This block holds the thrust bearings of a slide's screw and joins the base to the motor bracket. Datum: bed and centre line, plus to the left as seen from the bracket; screw axis at 33 mm.
- Bearing pair: 19 mm outside, 12 mm wide, clamped by a 30 mm round retainer with four M3 on a 24 mm circle.
- Base end: 62 × 39 mm, M3 at ±27 mm, heights 5.5 and 25.5 mm; 3 mm dowels at ±27.5 mm, height 15.5 mm.
- Bracket: 12 mm from the base; M4 on 41 × 14 mm round the axis, 3 mm dowel at +20.5 mm, height 19.5 mm.
- Rails and runner blocks enter by 6 mm, up to 43 mm wide, heights 5.5 to 15.5 mm.
- Nut screws on a 32 mm circle, 30° from level, are tightened through the block.
- Two 10 mm bumpers at ±17.5 mm on the axis; the carriage meets them 10 mm from the base's end and must have at least 5 mm more to stop in.
- Cover flanges at 49 mm, M2.5 at ±23.5 mm; side strips, M3, 31.5 mm up; both 6 mm from the base. Between its flanges the cover arches up to 54 mm inside, radius 40.9 mm; its lips are 52.6 mm apart.
- Peak thrust 1,070 N. 600 a year.

Everything here depends on the bearing seat, so the block is milled from 6061-T6 and the 19 mm seat, the 30 mm retainer recess and the round dowel hole are cut in one set-up.

The bearings need more depth than the 12 mm plate offers. A boss 23 mm across and 3 mm high carries the seat into the channel and leaves the carriage 7 mm to stop in. The seat is 0.4 mm shallower than the pair, so the retainer presses on the rings alone.

One dowel enters a round hole, the other a slot with 0.2 mm either way, which absorbs errors in their spacing. A pocket 47 × 12 mm and 6.5 mm deep admits rails and runner blocks. Four 4 mm holes let a straight key reach the nut's screws; they must be tightened after the bearings are in, so that the nut sits true to the screw, and before the retainer goes in, as it covers 1 mm of each hole. The underside stays 0.5 mm off the bed, so that the base alone bears on it.

CAD program (CadQuery, mm):

```python
"""Motor end block. x runs from the bracket's face toward the base, z up from the bed."""

import math
import cadquery as cq

AXIS_Z = 33  # ball screw above the bed
THREADS = {2.5: (0.45, 2.05, 2.9, 5), 3: (0.5, 2.5, 3.4, 6), 4: (0.7, 3.3, 4.5, 7.5)}
RUN_OUT = 3  # pitches drilled beyond a blind thread
DRILL_POINT = 140
MOUTH = 0.3  # lead-in of holes
DOWEL_D = 3
DOWEL_DEEP, DOWEL_PRESS = 6, 0.02  # pressed to the end of a hole that is reamed undersize
SLOT_FLOAT, SLOT_PLAY, SLOT_DEEP = 0.2, 0.02, 5  # the second dowel of a pair enters a slot: room either way along it, play across it
REAM_STOCK, REAM_RUN_OUT = 0.1, 0.8  # the drill before a reamer is so much smaller, and goes so much deeper
BASE_L, BASE_W, BASE_H = 143, 62, 39
END_SCREW_Y = 27
END_SCREW_ZS = (5.5, 25.5)
END_SCREW_SINK = 3.3
END_DOWEL_Y, END_DOWEL_Z = 27.5, 15.5
END_T = 12  # each end support
COVER_L = BASE_L + 2 * END_T
COVER_Z = 51
COVER_T, FLANGE_T = 1.5, 2  # arch and flanges
ARCH_W, ARCH_RISE = 38, 4.5
COVER_SCREWS_X, COVER_SCREWS_Y, COVER_SCREW_DEEP = 155, 47, 5
ARCH_R = (ARCH_W**2 / 4 + ARCH_RISE**2) / (2 * ARCH_RISE)
ARCH_Z = COVER_Z + ARCH_RISE - ARCH_R  # centre of the arch
HEAD_W, HEAD_GAP, HEAD_BLEND = 52, 0.5, 8  # the part under the cover; gap to the arch
HEAD_Z = COVER_Z - FLANGE_T
END_LIFT = 0.5  # the end supports stay clear of the machine, so that the base alone bears on it
END_PLATE_T = 2
BOSS_D, BOSS_H, BOSS_HOLE = 23, 3, 16  # bottom of the fixed bearing's seat
TUNNEL_W, TUNNEL_H, TUNNEL_Z, TUNNEL_R, TUNNEL_DEEP = 47, 12, 10.5, 3.5, 6.5  # the rails and the runner blocks' end caps run into it
KEY_HOLE = 4  # a straight key reaches the nut's screws through the motor end block
BUMPER_HOLE = 9.4
BUMPER_DEEP = 5
BUMPER_Y = 17.5
FIXED_BEARING = (8, 19, 6, 11.5, 15.5)  # 719/8-2RZ, angular contact, sealed, a pair back to back
FIXED_X = 1.5  # outer face of the pair
FIXED_END = FIXED_X + 2 * FIXED_BEARING[2]
RETAINER_PCD = 24
RETAINER_DEEP = 7
RETAINER_GAP = 0.4  # the outer rings stand so far out of their seat, and the retainer bears on them alone
RECESS_DEEP = FIXED_X + RETAINER_GAP
PILOT_D = 30
NUT_PCD = 32
NUT_HOLE_ANGLE = 30
BRACKET_SCREWS_Y = 41
BRACKET_SCREWS_Z = 14
BRACKET_DOWEL_Z = 19.5
STRIP_FROM, STRIP_TO = 1, COVER_L - END_PLATE_T
STRIP_L = STRIP_TO - STRIP_FROM
STRIP_SCREW_PITCH, STRIP_SCREW_Z, STRIP_SCREW_DEEP = 77, 31.5, 6
MIDDLE_X = COVER_L / 2
SIDES = (-1, 1)


def row(count, pitch, middle=0):
    return [middle + (i - (count - 1) / 2) * pitch for i in range(count)]


def grid(first, second, middle=(0, 0)):
    return [(middle[0] + a * first / 2, middle[1] + b * second / 2) for a, b in ((-1, -1), (1, -1), (1, 1), (-1, 1))]


def bolt_circle(diameter, middle=(0, 0), angle=45):
    """Four holes, at that angle to either side of the first axis."""
    return grid(diameter * math.cos(math.radians(angle)), diameter * math.sin(math.radians(angle)), middle)


STRIP_SCREW_XS = row(3, STRIP_SCREW_PITCH, STRIP_FROM + STRIP_L / 2)
END_SCREWS = [(s * END_SCREW_Y, z) for s in SIDES for z in END_SCREW_ZS]  # y, z
END_DOWELS = [(s * END_DOWEL_Y, END_DOWEL_Z) for s in SIDES]
BUMPERS = [(s * BUMPER_Y, AXIS_Z) for s in SIDES]
BRACKET_SCREWS = grid(BRACKET_SCREWS_Y, BRACKET_SCREWS_Z, (0, AXIS_Z))
BRACKET_DOWELS = [(BRACKET_SCREWS_Y / 2, BRACKET_DOWEL_Z)]
RETAINER_SCREWS = bolt_circle(RETAINER_PCD, (0, AXIS_Z))
NUT_SCREWS = bolt_circle(NUT_PCD, (0, AXIS_Z), NUT_HOLE_ANGLE)
ON_AXIS = [(0, AXIS_Z)]
PX = (1, 0, 0)
NX = (-1, 0, 0)
PY = (0, 1, 0)
PZ = (0, 0, 1)


def on(normal, level, points, tool):
    """The tool at places on the face at that level, z pointing along its normal; points give the two other coordinates."""
    k = [abs(v) for v in normal].index(1)
    planes = [cq.Plane((*p[:k], level, *p[k:]), PY if k == 0 else PX, normal) for p in points]
    return cq.Workplane().newObject([tool.val().moved(plane.location) for plane in planes])


def hole(d, depth, mouth=MOUTH, point=False):
    """The tool for a hole down from the origin, with its lead-in."""
    lead_in = [(d / 2 + mouth, 0)] if mouth else []
    tip = d / 2 / math.tan(math.radians(DRILL_POINT / 2)) if point else 0
    return (
        cq.Workplane("XZ")
        .polyline([(0, 0), *lead_in, (d / 2, -mouth), (d / 2, -depth), (0, -depth - tip)])
        .close()
        .revolve(360, (0, 0), (0, 1))
    )


def blind_thread(size, depth):
    pitch, core = THREADS[size][:2]
    return hole(size, depth).union(hole(core, depth + RUN_OUT * pitch, 0, point=True))


def blind_reamed_hole(d, depth, mouth=MOUTH):
    return hole(d, depth, mouth).union(hole(round(d - REAM_STOCK, 1), depth + REAM_RUN_OUT, 0, point=True))


def screw_hole(size, depth, sink):
    """A clearance hole, counterbored by sink."""
    clear, bore = THREADS[size][2:]
    return hole(clear, depth, 0).union(hole(bore, sink, 0.2))


# An end support: shoulders level with the base, and a head that carries the cover
crown_r = ARCH_R - COVER_T - HEAD_GAP
crown_y = math.sqrt(crown_r**2 - (HEAD_Z - ARCH_Z) ** 2)
block = (
    cq.Workplane("YZ")
    .moveTo(crown_y, HEAD_Z)
    .threePointArc((0, ARCH_Z + crown_r), (-crown_y, HEAD_Z))
    .lineTo(-HEAD_W / 2, HEAD_Z)
    .lineTo(-HEAD_W / 2, END_LIFT)
    .lineTo(HEAD_W / 2, END_LIFT)
    .lineTo(HEAD_W / 2, HEAD_Z)
    .close()
    .extrude(END_T)
    .edges("|X")
    .filter(lambda e: abs(abs(e.Center().y) - crown_y) < 1e-3)
    .fillet(HEAD_BLEND)
)
shoulders = (
    cq.Workplane("YZ")
    .center(0, (END_LIFT + BASE_H) / 2)
    .rect(BASE_W, BASE_H - END_LIFT)
    .extrude(END_T)
)
boss = cq.Workplane("YZ").center(0, AXIS_Z).circle(BOSS_D / 2).extrude(END_T + BOSS_H)
tunnel = (
    cq.Workplane("YZ", origin=(END_T, 0, 0))
    .center(0, TUNNEL_Z)
    .rect(TUNNEL_W, TUNNEL_H)
    .extrude(-TUNNEL_DEEP)
    .edges("|X")
    .fillet(TUNNEL_R)
)
block = block.union(shoulders).union(boss).cut(tunnel)

# The slot for the second dowel of the pair; it points at the first
slot = (
    cq.Workplane("YZ", origin=(END_T, 0, 0))
    .center(*END_DOWELS[1])
    .slot2D(2 * SLOT_FLOAT + DOWEL_D + SLOT_PLAY, DOWEL_D + SLOT_PLAY)
    .extrude(-SLOT_DEEP)
)
slot_mouth = cq.selectors.BoxSelector(
    (END_T - 0.1, END_DOWEL_Y - DOWEL_D, END_DOWEL_Z - DOWEL_D),
    (END_T + 0.1, END_DOWEL_Y + DOWEL_D, END_DOWEL_Z + DOWEL_D),
)
block = block.cut(slot).edges(slot_mouth).chamfer(MOUTH)

block = (
    block.cut(on(NX, 0, ON_AXIS, hole(PILOT_D, RECESS_DEEP)))
    .cut(on(NX, 0, ON_AXIS, hole(BOSS_HOLE, END_T + BOSS_H, 0)))
    .cut(on(NX, RECESS_DEEP, ON_AXIS, hole(FIXED_BEARING[1], FIXED_END - RECESS_DEEP)))  # H7
    .cut(on(NX, RECESS_DEEP, RETAINER_SCREWS, blind_thread(3, RETAINER_DEEP)))
    .cut(on(NX, 0, END_SCREWS, screw_hole(3, END_T, END_SCREW_SINK)))
    .cut(on(NX, 0, BRACKET_SCREWS, hole(4, END_T)))
    .cut(on(NX, 0, NUT_SCREWS, hole(KEY_HOLE, END_T, 0)))
    .cut(on(NX, 0, BRACKET_DOWELS, blind_reamed_hole(DOWEL_D - DOWEL_PRESS, DOWEL_DEEP)))
    .cut(on(PX, END_T, END_DOWELS[:1], hole(DOWEL_D, END_T)))
    .cut(on(PX, END_T, BUMPERS, hole(BUMPER_HOLE, BUMPER_DEEP)))
)

# Cover and strip threads
cover_x = MIDDLE_X - COVER_SCREWS_X / 2
cover_screws = [(cover_x, y) for y in row(2, COVER_SCREWS_Y)]
block = block.cut(on(PZ, HEAD_Z, cover_screws, blind_thread(2.5, COVER_SCREW_DEEP)))
for s in SIDES:
    strip_screw = [(STRIP_SCREW_XS[0], STRIP_SCREW_Z)]
    block = block.cut(on((0, s, 0), s * BASE_W / 2, strip_screw, blind_thread(3, STRIP_SCREW_DEEP)))

result = block
```
